Inside a vacuum chamber, 230 V mains at 4.4 A arrives on two 2 mm pins, 6 mm apart, and the gas around them passes through pressures of a few millibar, where that voltage can strike an arc. Design the insulation that encloses the pins and the PTFE-insulated leads welded to them: measured from the feedthrough's sealing face, its body ends at 10 mm, 4 mm ceramic sleeves reach to 14 mm and the pins to 24 mm, the wall can soak to 150 °C, and the feedthrough must still come out through its M16 × 1.5 hole with the insulation on it. Fifty are needed a year.

Any gap along a pin would hold gas at just the wrong pressure, so a slipped-on cap won't do. I cast the insulation in place, from alumina-filled vacuum epoxy rated for 200 °C, after the leads are welded. It is degassed and poured into a simple PTFE sleeve round the upturned pins, which needs no mould worth the name at fifty a year.

The core of an M16 × 1.5 thread is a little over 14 mm, so the casting is a plain cylinder of 14 mm. In the chamber's 20 mm floor its first 10 mm are poured inside the threaded hole, so the sleeve has to pass the core too: rolled from 0.1 mm film, with a lap that keeps the epoxy out of the thread, it measures 14.3 mm across the lap against 14.38 mm. The 14 mm cylinder leaves 3 mm of epoxy outside each pin and 4 mm between the two. It starts on the feedthrough's body at 10 mm, grips the ceramic sleeves over their full 4 mm, and runs on to 28 mm, 4 mm past the pins' ends, to bury the welds and the ends of the leads' insulation. Epoxy doesn't stick to plain PTFE, and a gap along a lead would let the gas in to its weld. So the ends of the insulation are treated with a sodium etchant for PTFE before welding, over the length that is buried.

CAD program (CadQuery, mm):

```python
"""Terminal potting. z = 0 is the feedthrough's sealing face, and the pins point along -z."""

import cadquery as cq

FEED_PIN_L = 24
FEED_PIN_R, POTTING_D, POTTING_L = {1: 0, 2: 3, 6: 4.5}, 14, 28  # by the number of pins; the potting passes the thread's core

# Alumina-filled vacuum epoxy for 200 C, cast in a PTFE sleeve over the mains pins, their welds and the ends of the leads' insulation.
# No live metal meets the gas, in which 230 V would strike at a few millibar
potting = (
    cq.Workplane("XY", origin=(0, 0, -10))
    .circle(POTTING_D / 2)
    .extrude(10 - POTTING_L)
    .polarArray(FEED_PIN_R[2], 90, 360, 2)
    .cboreHole(2, 4, 4, depth=FEED_PIN_L - 10)
)

result = potting
```
